Electrons must fly through this grid many times before they hit it. It surrounds the measuring space of an ion gauge and stands at +180 V.

Four upright wires carry it, 0.4 mm thick, at a radius of 9.4 mm and 90° apart. Along the axis, from the lower edge of the band that holds them, the space between the end closures runs from 8 to 51.2 mm. Heated filaments stand outside at a radius of 13.2 mm and want 2.5 mm or more of clearance.

At least 85% of the cage wall must be open, the uprights included; they take 3%. Cleaning puts 40 W into the cage and brings it to about 1,000 °C, in vacuum. Fine wire is stocked in 0.1 mm steps. We build 1,500 gauges a year, each with one.

One continuous coil needs only two ends, where separate hoops would each need a closing weld. I wind it from tantalum wire, which holds at 1,000 °C and stays ductile in the welds.

With 0.2 mm wire at a pitch of 2.45 mm, the coil covers 8% of the wall. With the uprights that leaves about 89% open. Wire of 0.1 mm would open it further, but it has a quarter of the section to keep its shape between uprights.

Seventeen turns make 41.65 mm, which fits between the end closures. As the number is whole, both ends fall on the same upright and can be welded there, so no tail hangs free.

The coil's mean radius is 9.66 mm, so it lies on the outside of the uprights and sinks 0.04 mm into them in the weld. Its outside is at 9.76 mm, 3.4 mm from the filaments.

The part in FreeCAD (millimetres):

```python
"""Winding.

Z runs along the axis from the middle of the wire at the coil's start, 9.2 mm above the lower edge of the band.
"""

import math

import FreeCAD as App
import Part
from FreeCAD import Vector

STAY_R = 9.4
STAY_WIRE = 0.4
FINE_WIRE = 0.2
WINDING_PITCH = 2.45
WINDING_TURNS = 17
SET_DOWN = 0.04  # crossed wires sink into each other in the weld
CROSSING = (STAY_WIRE + FINE_WIRE) / 2 - SET_DOWN  # between the middles of two welded wires
WINDING_R = STAY_R + CROSSING

coil = Part.makeHelix(WINDING_PITCH, WINDING_TURNS * WINDING_PITCH, WINDING_R)
start_dir = Vector(0, 2 * math.pi * WINDING_R, WINDING_PITCH)
profile = Part.Wire(Part.makeCircle(FINE_WIRE / 2, Vector(WINDING_R, 0, 0), start_dir))
winding = coil.makePipeShell([profile], True, True)  # solid, Frenet

result = winding
Part.show(result)
```
